Air from a small blower has to carry about 250 W away from a flat vapour chamber on an accelerator card. This part gives the heat to that air.

- Soldered to the chamber's top face, 106 mm along the flow and 90.3 mm across it.
- The duct's roof is 23.2 mm above that face. A 3 mm foam strip between part and roof should be squeezed by about a third.
- Flow 9 l/s, lengthwise. No more than 100 Pa may be lost here.
- No more than 25 K between metal and air.
- No more than 150 g, as the card has a mass limit.
- Air must not spill out along the way.
- 30,000 a year.

The mass limit rules out copper: this stack has 39 cm³ of metal, which is 106 g in aluminium and 350 g in copper. Aluminium 1050-H14 conducts well and folds easily. It doesn't take solder readily, so the fins are nickel plated.

Zipper fins are stamped to one outline, with folded edges that lock to the next fin. The folds close each channel at top and bottom, which keeps the air in and gives a flat face to solder.

Height is 21.2 mm, leaving 2 mm for the foam. There are 51 fins of 0.3 mm at 1.8 mm pitch, so fifty channels of 1.5 x 20.6 mm. Air runs at 5.8 m/s and loses 12 x 1.9e-5 x 5.8 x 0.106 / 0.0015² = 62 Pa to friction. Entry and exit add about one velocity head, 0.5 x 1.1 x 5.8² = 19 Pa, which makes 81 Pa.

Their sides add up to 0.22 m². At about 65 W/m²K and 80% fin efficiency, 250 W needs 22 K.

The part in FreeCAD (millimetres):

```python
"""Fin stack, drawn on its side: air runs along x, and the face at y = 0 is soldered to the chamber.

Zipper fins, stacked along z; their folded edges close the channels at y = 0 and y = FIN_H.
"""

import FreeCAD as App
import Part
from FreeCAD import Vector

CHAMBER_X = (30, 136)
FIN_T, FIN_PITCH, FINS, FIN_H = 0.3, 1.8, 51, 21.2
FIN_L = CHAMBER_X[1] - CHAMBER_X[0]
STACK_W = (FINS - 1) * FIN_PITCH + FIN_T

channels = [
    Part.makeBox(
        FIN_L, FIN_H - 2 * FIN_T, FIN_PITCH - FIN_T,
        Vector(0, FIN_T, FIN_T + i * FIN_PITCH),
    )
    for i in range(FINS - 1)
]

stack = Part.makeBox(FIN_L, FIN_H, STACK_W).cut(channels)

result = stack
Part.show(result)
```
